The pusher motor of an inspection drone needs a mount at the tail, 120 a year, that comes out backwards together with the motor. Measured from the motor's axis, the motor has a 44 mm base with four M4 threads on a 30 mm circle at 45°, and its three 4 mm leads leave in a vertical row 17.5 mm to one side. The body's tail frame has a 48 × 38 mm opening and M3 threads at ±29 mm across and ±7.5 mm up. Three 12 mm wide lugs pass the mount at 50°, 130° and 270°, with inner faces 26.5 mm from the axis, and the body leaves 35 mm to each side. Thrust reaches about 56 N forward and torque 1.5 N m; the motor runs warm.

Thrust presses the mount against the tail frame, so a flat plate will do. I rout it from 3 mm phenolic laminate, which needs no tool and stands a warm motor better than a printed plate.

Taken as a beam over the 58 mm between the screws, 56 N gives 0.81 N m at most. The section beside the 14 mm centre hole is 26 mm high, with 39 mm³, so the stress is 21 N/mm². The torque puts 1.5 / (4 × 0.030) = 12.5 N on each frame screw.

The outline is 67 × 40 mm with sloping corners, which pass inside the lugs at 50° and 130°. Motor holes are 4.5 mm and frame holes 3.4 mm. A 6 × 15 mm slot for the leads is cut on both sides, so the plate fits either way round.

CAD program (build123d, mm):

```python
"""Firewall."""

import math
from build123d import *

FIREWALL_SCREWS = [(x, z) for x in (-29, 29) for z in (-7.5, 7.5)]
PLY = 3
PUSHER_MOTOR = dict(d=50, h=43, base=(44, 6), shaft=8, bore=0, bearing=(16, 5), teeth=12, feet=(4, 30), hub=None, nose=26, leads=17.5)
CLEAR = {2.2: 2.5, 2.5: 2.9, 3: 3.4, 4: 4.5, 5: 5.5}                                  # clearance holes


def rounded(corners):
    """A flat face through corners (x, y) or (x, y, radius)."""
    face = Face(Wire.make_polygon([c[:2] for c in corners]))
    for x, y, radius in (c for c in corners if len(c) > 2 and c[2]):
        face = face.fillet_2d(radius, [face.vertices().sort_by_distance((x, y, 0))[0]])
    return face if face.normal_at().Z > 0 else -face


def oblong(x0, x1, y0, y1, radius=0):
    return rounded([(x0, y0, radius), (x1, y0, radius), (x1, y1, radius), (x0, y1, radius)])


def both_sides(half):
    return [*half, *((-c[0], *c[1:]) for c in half[::-1])]


def circle_of(pcd, angles=(45, 135, 225, 315)):
    return [(pcd / 2 * math.cos(math.radians(a)), pcd / 2 * math.sin(math.radians(a))) for a in angles]


def plate(outline, thickness, windows=(), drilled=()):
    """A flat piece: its outline, less windows and holes (d, places)."""
    with BuildPart() as flat:
        with BuildSketch():
            add(outline)
            for window in windows:
                add(window, mode=Mode.SUBTRACT)
            for d, places in drilled:
                with Locations(*places):
                    Circle(d / 2, mode=Mode.SUBTRACT)
        extrude(amount=thickness)
    return flat.part


outline, leads = rounded(both_sides([(10, -20, 8), (33.5, -11, 4), (33.5, 11, 4), (10, 20, 8)])), PUSHER_MOTOR["leads"]

result = plate(outline, PLY, [oblong(x - 3, x + 3, -7.5, 7.5, 2.5) for x in (-leads, leads)], [(CLEAR[4], circle_of(PUSHER_MOTOR["feet"][1])), (14, [(0, 0)]), (CLEAR[3], FIREWALL_SCREWS)])
```
